A 5.5 g lithium pouch cell lies loose in the hub of a toy drone that gets dropped and caught all day, and something has to keep it from rattling. The cell's top face is 17 × 25 mm and lies 3.1 mm below a circuit board, which is lowered in afterwards; sensor solder joints on the board's underside sit 8.6 mm from that face's centre one way along its length and 10.6 mm the other. The pouch may swell by half a millimetre over its life and must never be pressed hard or at a point.

A soft block between cell and board does the job without a fastener. I cut it from self-adhesive foam strip on a steel-rule die. One face sticks to the cell, so the pad stays put while the board comes down on it.

The foam is 4.5 mm thick and the gap is 3.1 mm, so it is squeezed by 31 % and keeps pressing when the craft is upside down. If the pouch swells by 0.5 mm, the squeeze rises to 42 %, which foam still takes softly.

At 8 × 7 mm it spreads its push near the middle of the pouch. Set midway between the solder joints, it ends 6 mm short of them. The corners have a 1 mm radius.

CAD program (build123d, mm):

```python
"""Cell pad, not yet squeezed. X runs across the cell and Y along it.

The origin is the middle of the sticky face. It lies 1 mm from the centre of the cell's top face, toward the farther solder joints.
"""

from build123d import *

PAD_SIZE = (8, 7, 4.5)
PAD_CORNER = 1

with BuildPart() as pad:
    with BuildSketch():
        RectangleRounded(*PAD_SIZE[:2], PAD_CORNER)
    extrude(amount=PAD_SIZE[2])

result = pad.part
```
